A one-year-old posts this loose block through a cross-shaped opening in the 12 mm top of a sorting box, often a little crooked, and it must drop through without wedging. Centred on the block's axis, the opening measures 45 mm over its arms, which are 19 mm wide, with every corner rounded to R3. The block will be chewed, thrown and leaned on with up to 100 N, it may not fit into a small parts gauge of 31.7 mm bore, and 20,000 are needed a year.

Arms can catch on the rim, so this block gets a generous 1.4 mm of play a side. Over a 12 mm board that allows a tilt of about 10° before both sides touch. The result is a cross 42.2 mm overall with arms 16.2 mm wide.

It is 33 mm long, so that it cannot lie across the 31.7 mm bore; standing on end, its arms are wider still.

Beech takes teeth and knocks well. The blocks are routed side by side from a thick board, so the four hollow corners need room for a long cutter: they come out at R4.4, enough for one of 8 mm. Two arms then lie across the grain. With 100 N sideways on a tip, the root sees 100 × 13 ÷ (33 × 16.2²/6) = 0.9 MPa, which beech bears easily even in that direction.

The ends are rounded to R0.8 and the block is painted.

The model, in OpenSCAD:

```openscad
// Cross block.

$fn = 96;

corner_r = 3;                               // one radius for the corners of all openings
cross_w = 45;
cross_arm = 19;
block_l = 33;                               // too long to slip through an opening sideways
block_r = 0.8;                              // the ends, as the sanding drum rounds them
block_play = 1.4;                           // a side in its own opening, so that it tips in without wedging

width = cross_w - 2 * block_play;
arm = cross_arm - 2 * block_play;

// the play makes the outer corners tighter and the inner ones wider
outer_r = corner_r - block_play;
inner_r = corner_r + block_play;
inner_pos = arm / 2 + inner_r;              // axes of the inner corners, in x and y

eps = 0.01;
arc_step = 9;

// Upright side at radius r with rounded ends:
// dir = 1 draws the ends in, dir = -1 flares them out.
function side(r, dir) = concat(
    [for (a = [0 : arc_step : 90])
        [r - dir * block_r * (1 - sin(a)), block_r * (1 - cos(a))]],
    [for (a = [90 : -arc_step : 0])
        [r - dir * block_r * (1 - sin(a)), block_l - block_r * (1 - cos(a))]]
);

module corner_post() {
    rotate_extrude()
        polygon(concat([[0, 0]], side(outer_r, 1), [[0, block_l]]));
}

module bar() {
    hull()
        for (x = [-1, 1], y = [-1, 1])
            translate([x * (width / 2 - outer_r), y * (arm / 2 - outer_r), 0])
                corner_post();
}

module inner_corner_cutter() {
    flare_r = inner_r + block_r;
    rotate_extrude()
        polygon(concat(
            [[0, -eps], [flare_r, -eps]],
            side(inner_r, -1),
            [[flare_r, block_l + eps], [0, block_l + eps]]
        ));
}

module middle() {
    difference() {
        translate([-inner_pos, -inner_pos, 0])
            cube([2 * inner_pos, 2 * inner_pos, block_l]);
        for (x = [-1, 1], y = [-1, 1])
            translate([x * inner_pos, y * inner_pos, 0])
                inner_corner_cutter();
    }
}

union() {
    bar();
    rotate([0, 0, 90]) bar();
    middle();
}
```
